Above a robot's box computer we want a top plate that shields it and carries sensors. Put the datum midway between the two front posts, on the plane of the post tops; x across, y rearwards.

Six M3 posts carry it: x ±25, y 0; x ±90, y 25; x ±90, y 135. The computer below is 172 mm wide, runs from y 12 to 139, and its top is 3 mm under the plate. On top go a camera foot with M3 screws at x ±20, y 15 and 35, and a sensor mast with one M3 screw at x 90, y 75. A stop button rises behind it, from y 170 on.

The camera unit weighs 0.1 kg with its middle 61 mm up, and knocks reach 3.3 g. Students will add other devices with M3 screws on a 10 mm pitch, without drilling. It lives outdoors. Yearly need: one.

Everything the plate meets lies in one plane, so it stays flat: 2 mm 5052, laser-cut, with no bend to pay for. A knock on the camera makes only 3.2 N × 61 mm = 0.2 N m, which the sheet takes easily.

The main field is 200 x 150 mm. It overlaps the computer by 14 mm on each side and puts the outer posts 10 mm inside the edge. The two front posts stand ahead of that field, so a tongue 72 mm wide reaches 15 mm forward to them; a full-width plate would only add weight there. The rear edge is at y 155, 15 mm short of the stop button.

All 274 holes are 3.2 mm, on a 10 mm pitch except the two at the front posts. Camera foot, mast and rear posts use the same grid as any later sensor. The plate weighs about 155 g. The main field's corners are rounded to 10 mm, the tongue's to 7 mm.

The bare grid would not keep rain off the computer: 221 of the holes lie right over it, and each one left open drips. So weatherproof aluminium tape, 0.1 mm thick, covers the whole top face in overlapping strips and closes every unused hole. It goes on before anything is mounted and adds about 6 g. The screws, also those of a later sensor, are simply pushed through it; a hole that falls free again gets a new piece of tape.

CAD program (CadQuery, mm):

```python
"""Computer cover. Origin: on the top face, 70 mm ahead of the brief's datum and 2 mm above it, so the front posts are at y 70."""

import cadquery as cq

SHEET = 2
GRID = 10
DECK_HOLE = 3.2
WHEELBASE = 150
TONGUE_W = 72
STACK_POST = (25, 70)
COVER_W = 200
COVER_Y = (75, 225)
COVER_TONGUE = 60
COVER_R = 10
BOTH = (-1, 1)


def grid(columns, rows, y=0):
    return [((i - (columns - 1) / 2) * GRID, y + (j - (rows - 1) / 2) * GRID) for j in range(rows) for i in range(columns)]


def pairs(x, ys):
    return [(i * x, y) for y in ys for i in BOTH]


def tongued(width, ys, tongue, radius):
    """Corners (x, y, radius) of a plate with a tongue at its front."""
    step = min(radius, (ys[0] - tongue) / 2 - 0.5)
    half = [(TONGUE_W / 2, tongue, step), (TONGUE_W / 2, ys[0], step), (width / 2, ys[0], radius), (width / 2, ys[1], radius)]
    return half + [(-x, y, r) for x, y, r in half[::-1]]


COVER_OUTLINE = tongued(COVER_W, COVER_Y, COVER_TONGUE, COVER_R)
COVER_HOLES = grid(19, 14, WHEELBASE) + grid(3, 2, STACK_POST[1]) + pairs(STACK_POST[0], STACK_POST[1:])
outline = COVER_OUTLINE
holes = COVER_HOLES  # weatherproof tape on the top face closes them, and screws are pushed through it
thickness = SHEET

plate = cq.Workplane("XY").polyline([c[:2] for c in outline]).close().extrude(-thickness)
for x, y, r in outline:
    plate = plate.edges(cq.selectors.NearestToPointSelector((x, y, -thickness / 2))).fillet(r)

cover = cq.Workplane("XY").add(plate.val())
result = cover.pushPoints(holes).circle(DECK_HOLE / 2).cutBlind(-thickness)
```
